Design the loose valve wedge that drives a pool cleaner by shutting two water passages in turn, several times a second, at 76 L/min and up to 0.3 bar. It rocks in a socket of 4.3 mm radius, and its faces land on flat seats, tangent to that radius, that open at 19 degrees either side of the middle plane through that pivot. Flat cheeks guide it: they stand 59.6 mm apart at 92 mm from the pivot and close in by 1.8 degrees each toward it. A cover plate lies across the chamber at 92 mm, with two ribs that reach in to 87.5 mm, at 32 mm above and below the middle. The water is chlorinated and carries sand. Yearly need: 30,000.

Constant blows and sand call for a tough material that also seals, so this is TPU of 55 Shore D. The wedge has an angle of 22 degrees; between seats at 19 degrees each way it swings about 16. Its tip has a radius of 4 mm, and its end is an arc 91 mm from the pivot, which clears the plate and its ribs throughout the swing.

It is 58.2 mm wide at most and tapers by 2 degrees a side, slightly more than the cheeks. The side gap thus widens with the flow, from 0.6 to 0.9 mm, and grit that enters can leave.

A solid wedge would sink as it cools and spoil the sealing faces. Pockets from both sides leave walls and a middle web of about 3.8 mm, and six dimples lighten the 7.5 mm end. The mould opens along the wedge's length, so both sealing faces are free of flash; two slides form the pockets.

The model, in FreeCAD:

```python
"""Hammer. A wedge that rocks on its round tip, cored from both sides, with six dimples in its end.
The gap to the cheeks widens with the flow, from 0.6 to 0.9 mm, so that grit which enters also leaves."""

import math
import FreeCAD as App
import Part
from FreeCAD import Vector

LEAST_DRAFT = 0.6
WALL = 3
HAMMER_TIP_R = 4
HAMMER_REACH = 91
HAMMER_W = 58.2
HAMMER_WEDGE = 22
HAMMER_TAPER = 2
HAMMER_WALL, HAMMER_END_WALL, HAMMER_RIB_X, DIMPLE_D, DIMPLE_DEPTH, DIMPLE_PITCH = 3.8, 7.5, -55, 10, 5, 17


def tan(angle):
    return math.tan(math.radians(angle))


def polar(r, angle):
    return r * math.cos(math.radians(angle)), r * math.sin(math.radians(angle))


def outline(arcs, y, grow=0):
    """A closed wire at y through arcs (x, z, radius, start, end), joined by straight lines."""
    points = []
    for x, z, r, start, end in arcs:
        ends = []
        for angle in (start, (start + end) / 2, end):
            dx, dz = polar(r + grow, angle)
            ends.append(Vector(x + dx, y, z + dz))
        points.append(ends)
    edges = []
    for i, (first, middle, last) in enumerate(points):
        edges.append(Part.Arc(first, middle, last).toShape())
        following = points[(i + 1) % len(points)][0]
        if last.distanceToPoint(following) > 1e-6:
            edges.append(Part.LineSegment(last, following).toShape())
    return Part.Wire(edges)


def section(x, inset):
    """The rectangle around the hammer at x."""
    y, z = HAMMER_W / 2 - inset, HAMMER_REACH / 2 - inset
    return Part.makePolygon([Vector(x, -y, -z), Vector(x, y, -z), Vector(x, y, z), Vector(x, -y, z), Vector(x, -y, -z)])


def hammer_pockets():
    """The arcs of the two pockets, in front of the rib and behind it."""
    r = WALL / 2
    slope = HAMMER_WEDGE / 2
    up, down = 90 - slope, 270 + slope
    tip_x = -(HAMMER_WALL + r - HAMMER_TIP_R) / tan(slope)

    # The centres of all the corners lie on two lines through the centre of the tip
    front_x = HAMMER_RIB_X + WALL / 2 + r
    front_z = (tip_x - front_x) * tan(slope)
    front = [
        (tip_x, 0, r, -up, up),
        (front_x, front_z, r, up, 180),
        (front_x, -front_z, r, 180, down),
    ]

    rear_x = HAMMER_RIB_X - WALL / 2 - r
    rear_z = (tip_x - rear_x) * tan(slope)
    end_r = HAMMER_REACH - HAMMER_END_WALL
    half = slope - math.degrees(math.asin(-tip_x * math.sin(math.radians(slope)) / (end_r - r)))
    end_x, end_z = polar(end_r - r, 180 - half)
    rear = [
        (rear_x, rear_z, r, 0, up),
        (end_x, end_z, r, up, 180 - half),
        (0, 0, end_r, 180 - half, 180 + half),
        (end_x, -end_z, r, 180 + half, down),
        (rear_x, -rear_z, r, down, 360),
    ]
    return front, rear


# A wedge with a round tip about the origin, opening toward -x
tip_angle = 90 - HAMMER_WEDGE / 2
end_angle = HAMMER_WEDGE / 2 + math.degrees(math.asin(HAMMER_TIP_R / HAMMER_REACH))
wedge = outline(
    [
        (0, 0, HAMMER_TIP_R, -tip_angle, tip_angle),
        (0, 0, HAMMER_REACH, 180 - end_angle, 180 + end_angle),
    ],
    -HAMMER_W,
)
hammer = Part.Face(wedge).extrude(Vector(0, 2 * HAMMER_W, 0))

# The sides taper both ways from the thickest place
widest_x = polar(HAMMER_REACH, 180 - end_angle)[0]
length = HAMMER_REACH + 2 * HAMMER_TIP_R
inset = length * tan(HAMMER_TAPER)
sides = Part.makeLoft(
    [section(widest_x - length, inset), section(widest_x, 0), section(widest_x + length, inset)], True, True
)
hammer = hammer.common(sides)

cuts = []
depth = HAMMER_W / 2
for arcs in hammer_pockets():
    floor = outline(arcs, -HAMMER_WALL / 2)
    mouth = outline(arcs, -HAMMER_WALL / 2 - depth, depth * tan(LEAST_DRAFT))
    pocket = Part.makeLoft([floor, mouth], True, True)
    cuts += [pocket, pocket.mirror(Vector(0, 0, 0), Vector(0, 1, 0))]

for y in (-DIMPLE_PITCH, 0, DIMPLE_PITCH):
    for z in (-DIMPLE_PITCH / 2, DIMPLE_PITCH / 2):
        cuts.append(
            Part.makeCone(
                DIMPLE_D / 2,
                DIMPLE_D / 2 - DIMPLE_DEPTH * tan(5),
                DIMPLE_DEPTH,
                Vector(-HAMMER_REACH, y, z),
                Vector(1, 0, 0),
            )
        )

result = hammer.cut(cuts)
Part.show(result)
```
